- Purpose: one of two upright walls that hold an FPV camera in a quadcopter's nose and let it tilt.
- Datum: y forward from the craft's centre, z up from the floor plate's top face. The wall is centred 12 mm from the centre line.
- Floor plate, 2.5 mm thick: one slot, 5.1 x 2.1 mm, centred at y = 61.5.
- Roof plate, underside at z = 28, 2 mm thick: equal slots at y = 36.5 and 61.5. All slots have a 0.6 mm lead-in on the face towards the wall. They are milled 0.1 mm wider than the wall's sheet measures, with relieved corners for square tabs.
- Posts 5 mm across and 28 mm long at y = 29.25 and 69, with a knurl up to 0.3 mm proud. The wall drops in between them after they are tightened; screws in the posts pull the roof down.
- Camera: 22 mm wide, two M2 screws a side, 6 mm apart, the upper one at y = 56.5, z = 19. Tilt 0 to 40° upward, locked by hand.
- Light knocks, damp grass. Low cost; 10,000 a year.

A 22 mm camera between walls centred 12 mm out leaves 2 mm for each wall, which also suits the 2.1 mm slots. Loads are small, so cheap phenolic sheet does, milled to outline.

The wall is 33.75 mm long. That leaves 0.5 mm to each post's bar and 0.2 mm to the knurl's crests, so it drops in freely.

Tabs with play cannot hold it firm. Its shoulders are therefore 28.08 mm apart, 0.08 mm more than the posts' length, and the roof's screws clamp it. The tabs, 5 mm long and flush with the plates' far faces, only locate it. Their 0.6 mm root radii lie within the slots' lead-ins, so the shoulders still seat.

A 2.2 mm hole takes the upper camera screw. A curved slot of 6 mm radius starts straight below it and runs 45° forward, and the second screw locks the angle there. Scallops and end recesses take out weight away from the tabs.

The part in build123d (millimetres):

```python
"""Camera side plate, drawn lying flat: x is the brief's y, y is its z, and the thickness runs up from z = 0."""

from build123d import *

ARM_T = 5.5  # thickness of the craft's rotor arms; here it only adds to the posts' length
BOTTOM_T = 2.5
TOP_T = 2
SIDE_T = 2
M2_HOLE = 2.2
STANDOFF_D = 5
STANDOFF_NEAR_Y, STANDOFF_FAR_Y = 29.25, 69
REAR_STANDOFF_L = 20
FRONT_STANDOFF_L = REAR_STANDOFF_L + BOTTOM_T + ARM_T
KNURL_RISE = 0.3  # the most that its crests stand above the bar
TAB_L = 5
TAB_ROOT_R = 0.6  # lies within the slot's lead-in
FRONT_TAB_Y, REAR_TAB_Y = 61.5, 36.5
SIDE_GAP = KNURL_RISE + 0.2  # to the standoffs' bar, so that the plate drops in past the crests of their knurl
SIDE_REAR = STANDOFF_NEAR_Y + STANDOFF_D / 2 + SIDE_GAP
SIDE_FRONT = STANDOFF_FAR_Y - STANDOFF_D / 2 - SIDE_GAP
SIDE_NIP = 0.08  # the shoulders stand this much taller than the standoffs, so that the front screws clamp the plate
SIDE_FOOT, SIDE_TOP = -SIDE_NIP / 2, FRONT_STANDOFF_L + SIDE_NIP / 2
SIDE_R = 0.4
SCALLOP = [(40.5, SIDE_FOOT, 1), (44.5, 3.8, 4), (50.5, 3.8, 8), (56, SIDE_FOOT, 3)]  # in the lower edge, and turned over in the upper one
FRONT_RECESS = [(SIDE_FRONT, 6, 4), (65, 8.5, 4)]  # lower half
REAR_RECESS = [(SIDE_REAR, 6.8, 1), (35.5, 8, 3), (38.7, 11.3, 2)]  # lower half
PIVOT = (56.5, 19)  # a camera with two M2 screws a side tilts about this hole; one with a single screw sits in the slot
TILT_R, TILT_ANGLE = 6, 45


def rounded(*outlines):
    """A sketch with a face for each list of corners."""
    with BuildSketch() as sketch:
        for corners in outlines:
            with BuildLine():
                FilletPolyline([c[:2] for c in corners], radius=[c[2] for c in corners], close=True)
            make_face()
    return sketch.sketch


def side_outline():
    def tab(at, foot, tip):
        rear, front = at - TAB_L / 2, at + TAB_L / 2
        return [(rear, foot, TAB_ROOT_R), (rear, tip, SIDE_R), (front, tip, SIDE_R), (front, foot, TAB_ROOT_R)]

    def turned_over(corners):
        return [(x, FRONT_STANDOFF_L - y, r) for x, y, r in corners]

    reach = FRONT_STANDOFF_L + TOP_T
    lower = [(SIDE_REAR, SIDE_FOOT, SIDE_R), *SCALLOP, *tab(FRONT_TAB_Y, SIDE_FOOT, -BOTTOM_T), (SIDE_FRONT, SIDE_FOOT, SIDE_R)]
    upper = [(SIDE_REAR, SIDE_TOP, SIDE_R), *tab(REAR_TAB_Y, SIDE_TOP, reach), *turned_over(SCALLOP), *tab(FRONT_TAB_Y, SIDE_TOP, reach), (SIDE_FRONT, SIDE_TOP, SIDE_R)]
    return [*lower, *FRONT_RECESS, *turned_over(FRONT_RECESS)[::-1], *upper[::-1], *turned_over(REAR_RECESS), *REAR_RECESS[::-1]]


def tilt_slot():
    with BuildSketch() as sketch:
        with BuildLine(mode=Mode.PRIVATE) as swing:
            CenterArc(PIVOT, TILT_R, -90, TILT_ANGLE)
        SlotArc(swing.wire(), M2_HOLE)
    return sketch.sketch


UP = (0, 0, 1)

with BuildPart() as plate:
    extrude(rounded(side_outline()), SIDE_T, dir=UP)
    extrude(tilt_slot(), SIDE_T, dir=UP, mode=Mode.SUBTRACT)
    with Locations(PIVOT):
        Hole(M2_HOLE / 2)

result = plate.part
```
